An unloading hand picks up a standing battery cell and lays it down by turning 90°. Design the piece between the air-driven turntable and the gripper.

Put the origin at the centre of the turntable's face, with z along its axis, away from the face. The turntable is 45 mm in diameter and has four M4 threads in a 26 mm square, parallel to x and y. The gripper's back, 32 × 24 mm, must lie in the plane y = 35, with the gripper on the side toward the axis. Its centre is at x −20, z 40, and its long side runs along z. It has two M4 threads there, 22 mm apart along z.

Gripper and cell weigh about 0.2 kg. The turn runs at 225° per second into a stop, with up to 1.3 N·m. One per machine, 12 a year.

The two mounting faces are at right angles, so the natural shape is an L. I mill it from one piece of 6061 aluminium; a bolted joint would add weight and one more angle to set.

The leg on the turntable is 10 mm thick, with four counterbored M4 holes. The gripper's leg is 8 mm thick and reaches 57 mm out, just past the end of the gripper at 56 mm. Both are 50 mm wide, from x −30 to 20, which covers the turntable's screws and all but 2 mm of the offset gripper's back.

If the full 1.3 N·m twists the thinner leg, the shear stress is 3 × 1,300 / (50 × 8²) = 1.2 MPa. Stiffness is ample, and the arm weighs only about 130 g. The inside corner has a 9 mm radius. It ends 19 mm from the turntable, 5 mm short of the gripper's body, so the gripper seats flat.

CAD program (CadQuery, mm):

```python
"""Wrist arm."""

import cadquery as cq


def grid(first, second):
    return [(a, b) for a in first for b in second]


def both(half, middle=0):
    return (middle - half, middle + half)


CLEAR = {3: 3.4, 4: 4.5, 5: 5.5, 6: 6.6, 8: 9, 10: 11}
SINK_D = {3: 6.5, 4: 8, 5: 10, 6: 11, 8: 15, 10: 18}
SINK = {m: m + 0.5 for m in SINK_D}
SLIDE_T = 32
ROTARY = (92, 50, 34)
ROTARY_TABLE_HOLES = grid(both(13), both(13))
GRIPPER = (32, 24, 45)
GRIPPER_HOLES = grid(both(11), [0])
DIAL_TOP = 145
SLEEVE_TOP = 24
FINGER_T = 8
LIFT_Y = 46
HANGER_T = 10
UNLOAD_LIFT, UNLOAD_GRIP_Z, LAY_Z = 60, DIAL_TOP + SLEEVE_TOP + 1 + FINGER_T / 2, 104
WRIST_AHEAD = 50
WRIST_OUT = 40
WRIST_ARM_T = (10, 8)
SIDE_REACH = 40
WRIST_AT = (36, LIFT_Y - SLIDE_T - HANGER_T - ROTARY[1] / 2, LAY_Z + WRIST_AHEAD + UNLOAD_LIFT)
WRIST_ABOVE = UNLOAD_GRIP_Z + UNLOAD_LIFT - WRIST_AT[2]

WRIST_ARM_FACE = SIDE_REACH + GRIPPER[2] - WRIST_AHEAD
WRIST_ARM_SCREWS = [(-WRIST_ABOVE, WRIST_OUT + x) for x, _ in GRIPPER_HOLES]


def make_wrist_arm():
    """An angle: one leg lies on the wrist's table, the other carries the gripper."""
    (flange, t), back, top, half = WRIST_ARM_T, WRIST_ARM_FACE + WRIST_ARM_T[1], WRIST_OUT + 17, 20
    section = [(-half, 0), (back, 0), (back, top), (back - t, top), (back - t, flange), (-half, flange)]
    return (
        cq.Workplane("YZ", origin=(half, 0, 0))
        .polyline(section)
        .close()
        .extrude(-half - WRIST_ABOVE - 10)
        # inner corner between the legs
        .edges(cq.selectors.NearestToPointSelector((-(WRIST_ABOVE + 10 - half) / 2, back - t, flange)))
        .fillet(9)
        # counterbored for ISO 4762 screws
        .copyWorkplane(cq.Workplane("XY", origin=(0, 0, flange)))
        .pushPoints(ROTARY_TABLE_HOLES)
        .cboreHole(CLEAR[4], SINK_D[4], SINK[4], flange)
        # gripper screws
        .copyWorkplane(cq.Workplane("XZ", origin=(0, WRIST_ARM_FACE, 0)))
        .pushPoints(WRIST_ARM_SCREWS)
        .hole(CLEAR[4], t)
    )


result = make_wrist_arm()
```
